In a robot's wrist a belt pulley drives a mitre gear through the hollow of another drive. This is the shaft between them.

Along the axis from the pulley's outer face, in mm:
- 0 to 13: pulley, 8 mm bore, with a key 3 × 3 × 10 mm in its middle.
- 13 to 15: loose spacer.
- 15 to 20 and 79 to 84: ball bearings, 8 mm bore.
- 84.5 to 88.5: a shaft seal for a 10 mm shaft; grease lies beyond it.
- 107 to 117.5: mitre gear, 8 mm bore, fixed by a 2.5 mm spring pin at 114.5. Its teeth are pushed sideways with up to 130 N at 109. It slides on from that end.
- Between the bearings the passage narrows to 13 mm.
- Peak torque 1.1 N m at 7,100 rpm; belt pull 150 N.
- 400 needed yearly.

Both bearings, the pulley and the gear have 8 mm bores, and the seal wants 10 mm. So the shaft is 8 mm with one 10 mm collar from 84 to 107 mm. The collar does three jobs: its ends locate the inner bearing and the gear, and the seal's lip runs on it.

Stresses are modest. Torsion in the 8 mm part is 16 × 1,100 / (π × 8³) ≈ 11 MPa. The force on the gear's teeth acts 28 mm outside the nearer bearing's middle and bends the shaft with 130 × 28 / 50 ≈ 73 MPa, about twice what the belt does at the other end. C45 has room for the notches of keyseat and pin hole.

It is turned against a tailstock, being 117.5 mm long and slender, then ground on the journals and under the lip. The keyseat is 1.8 mm deep, and the pin hole goes right through.

The seal asks two more things of the collar. Plain C45 has about 200 HB, where a lip wants at least 45 HRC: at up to 3.7 m/s it would wear a groove and let grease through. So the collar is induction-hardened to 50–55 HRC from 85 to 90 mm, before it is ground. Its end at 84 mm also has to pass through the lip as the shaft is pushed in, and a 45° chamfer could cut it. So that end has a 20° lead-in, from 9 to 10 mm diameter over 1.4 mm, with rounded edges. It starts no lower than 9 mm, which leaves the inner bearing a face to stand against.

The part in build123d (millimetres):

```python
"""J6 shaft. It lies along z: the pulley's outer face, the brief's 0, is at z = -138.5, and the gear's end at z = -21."""

import math
from dataclasses import dataclass
from build123d import *

DRAFT = 1.5  # on all castings
STOCK = 3  # on cast faces that are machined
EDGE = 0.5  # chamfer on turned edges
PITCH = {3: 0.5, 4: 0.7, 5: 0.8, 6: 1, 8: 1.25, 10: 1.5, 12: 1.75, 16: 2}
TAP_DRILL = {3: 2.5, 4: 3.3, 5: 4.2, 6: 5, 8: 6.8, 10: 8.5, 12: 10.2, 16: 14}
DRILL_POINT = 140
X, Y, Z = Vector(1, 0, 0), Vector(0, 1, 0), Vector(0, 0, 1)
ORIGIN = (0, 0, 0)


def polar(r, angle):
    return r * math.cos(math.radians(angle)), r * math.sin(math.radians(angle))


def lean(height, draft=DRAFT):
    return height * math.tan(math.radians(draft))


def facing(at, out):
    """The plane through a point, with its z along out."""
    return Plane(Vector(at), x_dir=Y if abs(out.X) > 0.9 else X, z_dir=out)


def on(at, out, turn=0):
    return facing(at, out).location * Rot(0, 0, turn)


def ring(at, out, pcd, count, start=0, skip=()):
    """The points of a bolt circle."""
    return [facing(at, out).from_local_coords(polar(pcd / 2, start + 360 * k / count)) for k in range(count) if k not in skip]


def oblong(x0, x1, y0, y1, r=0):
    return [(x0, y0, r), (x1, y0, r), (x1, y1, r), (x0, y1, r)]


def closed(turns):
    """A face from its turns: each is a point or the three points of an arc, and straight lines join them."""
    edges = []
    for turn, after in zip(turns, turns[1:] + turns[:1]):
        if len(turn) == 3:
            edges.append(Edge.make_three_point_arc(*turn))
        if (after[0] - turn[-1]).length > 1e-6:
            edges.append(Edge.make_line(turn[-1], after[0]))
    face = Face(Wire(edges))
    return face if face.normal_at().Z > 0 else -face


def outline(corners):
    """A polygon through corners (x, y) or (x, y, radius)."""
    points, turns = [Vector(c[0], c[1]) for c in corners], []
    for k, (corner, p) in enumerate(zip(corners, points)):
        r = corner[2] if len(corner) > 2 else 0
        a, b = (points[k - 1] - p).normalized(), (points[(k + 1) % len(points)] - p).normalized()
        half = math.radians(a.get_angle(b)) / 2
        turns.append([p + a * (r / math.tan(half)), p + (a + b).normalized() * (r / math.sin(half) - r), p + b * (r / math.tan(half))] if r else [p])
    return closed(turns)


def spun(profile, at=ORIGIN, axis=Z):
    """A profile of corners (r, height) or (r, height, radius), revolved about an axis."""
    with BuildPart() as part:
        revolve(Plane.XZ * outline(profile), Axis.Z)
    return facing(at, axis) * part.part


@dataclass(frozen=True)
class Holes:
    """Like holes. at: their mouths; out: the way out of the metal; spot: a counterbore (diameter, height) that ends at the mouth."""

    kind: str  # drill, tap or ream
    d: float
    depth: float
    out: Vector
    at: list
    through: bool = False
    spot: tuple = None

    @property
    def drill(self):
        return TAP_DRILL[self.d] if self.kind == "tap" else round(self.d - 0.2, 1) if self.kind == "ream" else self.d

    @property
    def drilled(self):
        return self.depth + (0 if self.through or self.kind == "drill" else 3 * PITCH[self.d] if self.kind == "tap" else 0.5)

    def cutters(self):
        head = [(0, self.spot[1]), (self.spot[0] / 2, self.spot[1]), (self.spot[0] / 2, 0), (self.d / 2, 0)] if self.spot else [(0, 0.5), (self.d / 2, 0.5)]
        core = [(self.drill / 2, -self.depth), (self.drill / 2, -self.drilled)] if self.drilled > self.depth else []
        point = 0 if self.through else lean(self.drill / 2, 90 - DRILL_POINT / 2)
        hole = spun([*head, (self.d / 2, -self.depth), *core, (0, -self.drilled - point)])
        return [on(p, self.out) * hole for p in self.at]

    def mates(self, kind, d, depth, gap=0, flip=False, shift=ORIGIN, **more):
        """The holes in line with these in another piece, gap further out."""
        return Holes(kind, d, depth, -self.out if flip else self.out, [Vector(p) + self.out * gap + Vector(shift) for p in self.at], **more)


@dataclass(frozen=True)
class Flat:
    """A face milled at a level, within an outline drawn in the facing plane."""

    out: Vector
    at: tuple
    corners: list
    above: float = STOCK

    def cutters(self):
        return [facing(self.at, self.out) * Solid.extrude(outline(self.corners), Z * (self.above + 0.5))]


def machine(*features):
    for feature in features:
        add(feature.cutters(), mode=Mode.SUBTRACT)


def contour(steps, way):
    """Corners (r, z) along steps (diameter, from, to), each outer corner chamfered. way: 1 on a shaft, -1 in a bore. A gap between steps is a cone."""
    corners = []
    for k, (d, z0, z1) in enumerate(steps):
        for z, inward, other in ((z0, 1, steps[k - 1] if k else None), (z1, -1, steps[k + 1] if k + 1 < len(steps) else None)):
            rise = 2 * EDGE if other is None else way * (d - other[0]) / 2 if z in other[1:] else 0
            edge = min(EDGE, rise / 2)
            corners += [(d / 2 - way * edge, z), (d / 2, z + inward * edge)][::inward] if rise > 0 else [(d / 2, z)]
    return corners


KEY_RISE = {3: 1.2, 5: 2, 6: 2.5}  # DIN 6885 keys, above the shaft


@dataclass(frozen=True)
class Wave:
    """A hollow strain-wave unit on its crossed roller bearing. The flange seats on z = 0, the output looks up and the input down."""

    size: int
    ratio: int
    torque: tuple  # N m: rated, peak
    drag: float  # N m that its seals, bearings and grease take at the input, with no load
    grams: tuple  # housing, output, input
    od: float
    flange: float
    case: tuple  # bolt circle, count, thread
    body: float
    depth: float
    top: float
    bottom: float
    bore: float
    shaft: float
    out: float
    hub: tuple  # bolt circle, count, thread
    end: tuple  # input end: diameter, bolt circle, thread

    def dowel(self, at, out, turn=0):
        """Where the pin stands that clocks what the output carries."""
        return ring(at, out, self.hub[0], 1, turn + 180 / self.hub[1])


J5_UNIT = Wave(20, 80, (34, 74), 0.33, (938, 276, 120), 95, 8, (84, 12, 3), 74, 25.5, 19, 31.5, 21, 26, 62, (46, 8, 4), (34, 27.5, 3))
PULLEY_W = 13
SMALL_SHAFT = 8
PULLEY_KEY = (3, 10)  # DIN 6885 A, under the pulleys of J4 and J6: side, length


def keyseat(d, z):
    """For a pulley's key, on the x side of a shaft."""
    side, long = PULLEY_KEY
    deep = side - KEY_RISE[side]
    return Flat(X, (d / 2 - deep, 0, z), oblong(-side / 2, side / 2, -long / 2, long / 2, side / 2), deep)


BEARING_688 = (8, 16, 5)
INPUT_PILOT = 2  # a pulley or gear sits this deep over the input end of a strain-wave unit
MITRE_FRONT = 6.5
MITRE_BACK = 17
MITRE_PIN, MITRE_PIN_Z = (2.5, 16), 14  # ISO 8752, through hub and shaft: it takes the torque and the thrust


def cross_hole(d, z):
    return Holes("drill", MITRE_PIN[0], d, X, [(d / 2, 0, z)], True)


def drilled(profile, *holes):
    with BuildPart() as part:
        add(spun(profile))
        machine(*holes)
    return part.part


J5_OUT_Y = -62
J5_SEAT_Y = J5_OUT_Y - J5_UNIT.top
J5_BELT_Y = J5_SEAT_Y - J5_UNIT.bottom + INPUT_PILOT - PULLEY_W / 2
J6_BELT_Y = J5_BELT_Y - PULLEY_W - 2
J5_HUB_GRIP = 8
J6_TEETH, J6_MODULE = (28, 48), 1
COUNTER_Y = -J6_MODULE * sum(J6_TEETH) / 2
SHAFT_SEAL = (10, 20, 4)  # on the J6 shaft; it keeps the gears' grease from the belts
SHAFT_BEARING_Y = J5_OUT_Y + J5_HUB_GRIP - BEARING_688[2] - 0.5
J6_SHAFT = ([(SMALL_SHAFT, J6_BELT_Y - PULLEY_W / 2, SHAFT_BEARING_Y + BEARING_688[2]), (SHAFT_SEAL[0], SHAFT_BEARING_Y + BEARING_688[2], COUNTER_Y + MITRE_FRONT), (SMALL_SHAFT, COUNTER_Y + MITRE_FRONT, COUNTER_Y + MITRE_BACK)], [])
J6_KEYSEAT, J6_SHAFT_PIN = keyseat(SMALL_SHAFT, J6_BELT_Y), cross_hole(SMALL_SHAFT, COUNTER_Y + MITRE_PIN_Z)
# Under the seal's lip, from z = -53.5 to -48.5, the collar is induction-hardened to 50-55 HRC before it is ground
COLLAR_Z = SHAFT_BEARING_Y + BEARING_688[2]
LIP_LEAD_IN = [(9 / 2, COLLAR_Z, 0.2), (SHAFT_SEAL[0] / 2, COLLAR_Z + 1.4, 1)]  # 20 degrees, with rounded edges: this end is pushed through the lip
PROFILE = contour(J6_SHAFT[0], 1)
PROFILE[3:5] = LIP_LEAD_IN  # in place of the chamfer on the collar's first end

result = drilled([*PROFILE, (0, PROFILE[-1][1]), (0, PROFILE[0][1])], J6_KEYSEAT, J6_SHAFT_PIN)
```
